Outer wall for the rear half of a furnace chamber that splits through its tube's axis. Sizes are from the axis, the seam and the chamber's underside. Each half stops 1 mm short of the seam.

- Cap rims, 340.6 mm wide inside and reaching 193.3 mm back, fit over both ends. The cap plates lie at heights 2 and 423.
- The hot casing inside is 282 mm wide and 141 mm deep. Close the air gap at the seam, 3 mm off the casing.
- Back: four M8 mounting screws at ±98, heights 153 and 273, into a thick plate inside; M16 cable glands at 126 right, heights 255, 290 and 325.
- Right wall: M4 hinges at heights 65.5 and 359.5; a 60 mm exhaust fan 58 back, height 375; cable elbows M32 (165 back, height 385) and M20 (120, 368); an M5 earth stud (120, 310); an M4 screw for the thermostat inside, which cuts the heating if the skin grows too hot (165, 215).
- Left wall: M3 latches at the hinges' heights. A door switch looks through the seam below height 47, 150 to 164 left.
- The skin stays below 70 °C.
- 30 a year.

At 30 a year a folded sheet needs no tooling. The shell is one piece of 1.5 mm DC01, laser-cut, folded to a U and powder-coated. It is 340 mm wide, 192 mm deep and 421 mm high, so it slips inside the cap rims with 0.3 mm to spare.

Lips 26 mm wide turn inward at the seam. They close the air gap and end 3 mm from the casing, so the casing can grow without touching the skin. The lower left lip is cut away up to height 50, where the door switch faces its magnet.

The sheet is too thin to thread: an M4 would get two turns. Hinges and latches therefore screw into clinch nuts. At the back the M8 screws pass through 9 mm holes into the plate inside, so the thin wall is only clamped.

The fan blows out through nine slots 4 mm wide, which keep fingers out. The lips are folded first and the round corners, 10 mm outside, last. The M32 elbow's hole ends only 1.9 mm from a round corner's bend, which would pull it out of shape. The laser therefore cuts just a pilot hole there, and the 32.2 mm hole is punched after folding.

The part in FreeCAD (millimetres):

```python
"""Rear shell."""

import math
import FreeCAD as App
import Part
from FreeCAD import Vector

RIGHT = Vector(1, 0, 0)
LEFT = Vector(-1, 0, 0)
FRONT = Vector(0, -1, 0)
SIDES = (-1, 1)
CLEAR = {3: 3.4, 4: 4.5, 5: 5.5, 6: 6.6, 8: 9}
CLINCH = {3: (4.2, 6.3, 1.5), 4: (5.4, 7.9, 2)}  # shank, body, height
STUD_D = 5
SHEET = 1.5
SWITCH_L = 36
SWITCH_H = 13
CLEAT_X = 126
GROWTH_NUT = 1268
MOUNT_PITCH = (196, 120)
CHAMBER_Z, CHAMBER_H = 1055, 425
SHELL_X, SHELL_R, SEAM = 170, 10, 1
DEPTH = 193
CAP_T = 2
RING_W = 18
CASING, CASING_T = 140, 1
HEAT_GAP = 3  # keeps the shell and its caps off the casing and the lining as these grow
THERMOSTAT_Y = 165
THERMOSTAT_Z = 215
FITTINGS_Z = [CHAMBER_H / 2 + s * 147 for s in SIDES]  # latches and hinges
LATCH_SCREWS = [(16, s * 14) for s in SIDES]
HINGE_SCREWS = [(16, s * 15) for s in SIDES]
FAN_Y, FAN_Z, FAN_PITCH, GRILLE_R = 58, 375, 50, 28  # each half loses about 500 W, which warm its 41 m3/h by 36 C
SWITCH_X = SHEET + RING_W - SHELL_X
SWITCH_Z = 29
CHAMBER_GLANDS = [(CLEAT_X, z) for z in (325, 290, 255)]
POWER_LOOP_Y, POWER_LOOP_Z = 165, 385  # heater leads and signals cross the hinge in loops of their own
SIGNAL_LOOP_Y, SIGNAL_LOOP_Z, CHAMBER_EARTH_Z = 120, 368, 310


def square(width, height=None):
    """Four points on the corners of a centred rectangle."""
    return [(a * width / 2, b * (height or width) / 2) for a in SIDES for b in SIDES]


def at_x(x, points):
    return [(x, y, z) for y, z in points]


def at_y(y, points):
    return [(x, y, z) for x, z in points]


def shifted(points, du, dv):
    return [(u + du, v + dv) for u, v in points]


def block(x0, x1, y0, y1, z0, z1):
    return Part.makeBox(x1 - x0, y1 - y0, z1 - z0, Vector(x0, y0, z0))


def rounded_block(x, y0, y1, front_radius, back_radius):
    """A block as high as the shell, from -x to x, with its upright edges rounded."""
    shape = block(-x, x, y0, y1, CAP_T, CHAMBER_H - CAP_T)
    for y, radius in ((y0, front_radius), (y1, back_radius)):
        edges = [e for e in shape.Edges
                 if e.BoundBox.ZLength > 1 and abs(e.CenterOfMass.y - y) < 0.01]
        shape = shape.makeFillet(radius, edges)
    return shape


def drill(diameter, points, way, depth):
    return [Part.makeCylinder(diameter / 2, depth, Vector(*p), way) for p in points]


def slot(length, width, x, y, z, depth):
    """An upright slot, cut from x to the left."""
    r = width / 2
    h = length / 2 - r
    a, b = Vector(x, y - r, z - h), Vector(x, y - r, z + h)
    c, d = Vector(x, y + r, z + h), Vector(x, y + r, z - h)
    wire = Part.Wire([
        Part.LineSegment(a, b).toShape(),
        Part.Arc(b, Vector(x, y, z + h + r), c).toShape(),
        Part.LineSegment(c, d).toShape(),
        Part.Arc(d, Vector(x, y, z - h - r), a).toShape(),
    ])
    return Part.Face(wire).extrude(LEFT * depth)


def hinge_screws():
    return [(y, z + dz) for z in FITTINGS_Z for y, dz in HINGE_SCREWS]


def latch_screws():
    return [(y, z + dz) for z in FITTINGS_Z for y, dz in LATCH_SCREWS]


def mount_screws():
    return shifted(square(*MOUNT_PITCH), 0, GROWTH_NUT - CHAMBER_Z)


def shell():
    """The outer wall, with return flanges that close the air gap at the seam."""
    outside = rounded_block(SHELL_X, SEAM, DEPTH, 2 * SHEET, SHELL_R)
    inside = rounded_block(SHELL_X - SHEET, SEAM + SHEET, DEPTH - SHEET, SHEET, SHELL_R - SHEET)
    lip = CASING + CASING_T + HEAT_GAP
    wall = outside.cut(inside).cut(block(-lip, lip, 0, SEAM + 10, 0, CHAMBER_H))
    wall = wall.cut(block(SWITCH_X - SWITCH_H - 0.5, -CASING, 0, SEAM + SHEET, 0, SWITCH_Z + SWITCH_L / 2 + 3))  # the door switch faces its magnet here
    cuts = drill(CLINCH[4][0], at_x(SHELL_X, hinge_screws()), LEFT, SHEET)
    cuts += drill(CLINCH[3][0], at_x(-SHELL_X, latch_screws()), RIGHT, SHEET)
    cuts += drill(CLEAR[4], at_x(SHELL_X, shifted(square(FAN_PITCH), FAN_Y, FAN_Z)), LEFT, SHEET)
    for y in range(-24, 25, 6):  # fan grille
        cuts.append(slot(2 * math.isqrt(GRILLE_R ** 2 - y ** 2), 4, SHELL_X, FAN_Y + y, FAN_Z, SHEET))
    cuts += drill(32.2, [(SHELL_X, POWER_LOOP_Y, POWER_LOOP_Z)], LEFT, SHEET)
    cuts += drill(20.2, [(SHELL_X, SIGNAL_LOOP_Y, SIGNAL_LOOP_Z)], LEFT, SHEET)
    cuts += drill(STUD_D, [(SHELL_X, SIGNAL_LOOP_Y, CHAMBER_EARTH_Z)], LEFT, SHEET)
    cuts += drill(CLEAR[4], [(SHELL_X, THERMOSTAT_Y, THERMOSTAT_Z)], LEFT, SHEET)
    return wall.cut(cuts)


part = shell()
part = part.cut(drill(CLEAR[8], at_y(DEPTH, mount_screws()), FRONT, SHEET)
                + drill(16.2, at_y(DEPTH, CHAMBER_GLANDS), FRONT, SHEET))

result = part
Part.show(result)
```
